If an operator gives up half-way through charging a breaker's springs, the camshaft must not run back. A pawl and this wheel prevent it.

The wheel sits on the 16 mm shaft, in a gap of 6.3 mm between a bush and a crank. An 8 mm dowel at 17 mm radius ties it to that crank; the dowel passes the pawl's tip after 42.6° of turn. The pawl is 5 mm wide. Its tip rides at 28 mm radius, its pivot is 56 mm from the axis, and it lies along the tangent as a strut. It can drop 3 mm.

Wanted, by turn of the shaft:
- from 48° to 168°, a hold at least every 12°, against 16.7 Nm
- at 345°, a catch for the shaft as it rebounds from its stop just past 360°. The pawl must already be down by then. I estimate 5 kN, still to be tested.

2,000 a year, lightly greased.

Eleven saw-tooth notches, 12° apart and 3 mm deep, cover the turn from 48° to 168° on a 56 mm disc. Held there, the pawl carries 16.7 Nm / 26.5 mm = 630 N. Each notch's face is undercut by about 6.5°, so the load draws the pawl in instead of pushing it out.

The catch is not a single notch. From 345° the rim is cut down over some 50°, right across the shaft's resting place, and then ramps up again. The pawl starts to drop in before the shaft reaches its stop, and is waiting when it rebounds.

That blow sets the material: 5 kN / (5 × 3 mm) = 333 MPa on the face, and 5 kN × 26.5 / 17 = 7.8 kN on the dowel, or 160 MPa in its hole. Wear plate of 450 HB takes this as delivered, without heat treatment that could warp a thin wheel.

It is laser-cut from 6 mm plate. Ordinary plate can be over 0.5 mm too thick, and would then jam in the 6.3 mm gap, so it is measured before cutting: 6.2 mm at most, or it is ground down to that. Both holes are reamed, and it is blackened.

CAD program (FreeCAD, mm):

```python
"""Holding ratchet. Dowelled to the spring crank. One long notch spans the shaft's rest, so the pawl is down when the shaft rebounds from its stop."""

import math
import FreeCAD as App
import Part
from FreeCAD import Vector


def polar(radius, angle):
    return (radius * math.cos(math.radians(angle)), radius * math.sin(math.radians(angle)))


def heading(start, end):
    return math.degrees(math.atan2(end[1] - start[1], end[0] - start[0]))


PIN_D = 8
CAMSHAFT = (184, 134)
CAMSHAFT_D = 16
HOLD_T = 6
ANCHOR = (297, 31)
CRANK_AT = heading(CAMSHAFT, ANCHOR)
HOLD_R, HOLD_DEPTH, HOLD_PITCH, HOLD_RAKE = 28, 3, 12, 0.7  # the ratchet's radius and a notch's depth; in degrees, the notches' pitch and undercut
HOLD_TURNS, CATCH_TURN = range(48, 180, HOLD_PITCH), 345  # turns of the shaft at which it holds, and at which it catches the rebound
HOLD_TIP_AT = 230
HOLD_DOWEL = polar(17, CRANK_AT - 45)


def outline(corners):
    """A face from corners (u, v) or (u, v, radius)."""
    spots, rounds = [Vector(c[0], c[1], 0) for c in corners], []
    for k, (corner, spot) in enumerate(zip(corners, spots)):
        radius = corner[2] if len(corner) > 2 else 0
        if not radius:
            rounds.append([spot])
            continue
        back = (spots[k - 1] - spot).normalize()
        on = (spots[(k + 1) % len(spots)] - spot).normalize()
        half = back.getAngle(on) / 2
        reach = radius / math.tan(half)
        middle = (back + on).normalize() * (radius / math.sin(half) - radius)
        rounds.append([spot + back * reach, spot + middle, spot + on * reach])
    edges = []
    for k, arc in enumerate(rounds):
        edges.append(Part.LineSegment(rounds[k - 1][-1], arc[0]).toShape())
        if len(arc) == 3:
            edges.append(Part.Arc(*arc).toShape())
    return Part.Face(Part.Wire(edges))


root, first, ramp = HOLD_R - HOLD_DEPTH, HOLD_TURNS[0], HOLD_PITCH - 1
notch = [(root, -HOLD_RAKE, 0.2), (HOLD_R + HOLD_DEPTH, HOLD_RAKE, 0), (HOLD_R + HOLD_DEPTH, ramp, 0), (HOLD_R, ramp, 0)]
long_notch = [(0, 0), (root, CATCH_TURN - HOLD_RAKE), (HOLD_R + HOLD_DEPTH, CATCH_TURN + HOLD_RAKE), (40, first - 1), (HOLD_R, first - 1), (root, first - HOLD_PITCH)]

up = Vector(0, 0, HOLD_T)
ratchet = Part.makeCylinder(HOLD_R, HOLD_T)
ratchet = ratchet.cut(outline([polar(r, HOLD_TIP_AT + turn) for r, turn in long_notch]).extrude(up))
ratchet = ratchet.fuse(Part.makeCylinder(root, HOLD_T)).removeSplitter()
for turn in HOLD_TURNS:
    corners = [(*polar(r, HOLD_TIP_AT + turn + angle), corner) for r, angle, corner in notch]
    ratchet = ratchet.cut(outline(corners).extrude(up))
ratchet = ratchet.cut(Part.makeCylinder(CAMSHAFT_D / 2, HOLD_T))
ratchet = ratchet.cut(Part.makeCylinder(PIN_D / 2, HOLD_T, Vector(*HOLD_DOWEL, 0)))

result = ratchet.removeSplitter()
Part.show(result)
```
